The fork that carries a lifting arm's links stands on top of its column, and this flange is the fork's foot. Below it lies a 310 mm flange on a 215.9 × 4 mm pipe, with eight M12 holes on a 275 mm circle, the first at 22.5° from the arm's direction; above it stand two 12.7 mm cheeks, 200 mm long, with inner faces 86 mm to each side of the axis, and two 12.7 mm cross webs centred 76 mm before and behind it. The joint carries 3 kN m with about 10 kN of downward load, fitters must be able to trim the fork on the flange below, and the yearly need is 60.

The outline follows the flange below: 310 mm across, with eight 13.5 mm holes. At 3 kN m the worst bolt sees 3,000 / (4 × 0.1375) = 5.5 kN. The cheeks stand almost over the pipe's wall, so the plate is bent little while it lies flat on the flange below. Once the fork is trimmed on shims, the load goes out to the bolts, up to 45 mm beyond the webs: 5.5 kN and an eighth of the 10 kN, 6.7 kN in all, bend a 90 mm strip of the plate by 0.3 kN m, or 80 MPa, so 15.88 mm of S235 is still ample.

For trimming there are four M10 threads on the same circle, at 0°, 90°, 180° and 270°. They fall midway between the bolts and outside the cheeks and webs, so a key reaches them from above. Their screws push on the flange below, but only to set the fork: eight M12 bolts, tightened to some 40 kN each, would put 80 kN on each M10 screw, or 1,380 MPa on its 58 mm², which it can't bear. So slotted steel shims must fill the gap round every bolt, and the screws be backed off, before the bolts are tightened and the arm is loaded.

A window of 122 × 156 mm takes 2.3 kg out of the middle. It stays 8 mm inside the cheeks and webs, which leaves a ledge for welds. Its corners reach only 93 mm from the axis, so an untrimmed fork bears all round over the pipe's wall, which begins at 104 mm. The blank is laser-cut, then drilled and tapped in a jig.

CAD program (FreeCAD, mm):

```python
"""Head flange."""

from math import cos, radians, sin

import FreeCAD as App
import Part
from FreeCAD import Vector

T16 = 15.88
CLEAR = {4: 4.5, 5: 5.5, 6: 6.6, 8: 9, 10: 11, 12: 13.5}
FLANGE_D = 310
FLANGE_T = T16
FLANGE_BOLT_R = 137.5
COLUMN_HEAD_PILOT = 80
HEAD_WINDOW = (122, 156)
WINDOW_R = 15


def polar(r, angles):
    return [(r * cos(radians(a)), r * sin(radians(a))) for a in angles]


def circle_of(r, count, start=0):
    return polar(r, [start + 360 * k / count for k in range(count)])


FLANGE_BOLTS = circle_of(FLANGE_BOLT_R, 8, 22.5)
HEAD_JACKS = circle_of(FLANGE_BOLT_R, 4)


def flange(bore, holes=(), hole_d=0):
    plate = Part.makeCylinder(FLANGE_D / 2, FLANGE_T)
    cutters = [Part.makeCylinder(bore / 2, FLANGE_T)]
    for x, y in FLANGE_BOLTS:
        cutters.append(Part.makeCylinder(CLEAR[12] / 2, FLANGE_T, Vector(x, y, 0)))
    for x, y in holes:
        cutters.append(Part.makeCylinder(hole_d / 2, FLANGE_T, Vector(x, y, 0)))
    return plate.cut(cutters)


width, height = HEAD_WINDOW
window = Part.makeBox(width, height, FLANGE_T, Vector(-width / 2, -height / 2, 0))
corners = [e for e in window.Edges if abs(e.CenterOfMass.z - FLANGE_T / 2) < 1e-6]
window = window.makeFillet(WINDOW_R, corners)

plate = flange(COLUMN_HEAD_PILOT, HEAD_JACKS, 10).cut(window)

result = plate.removeSplitter()
Part.show(result)
```
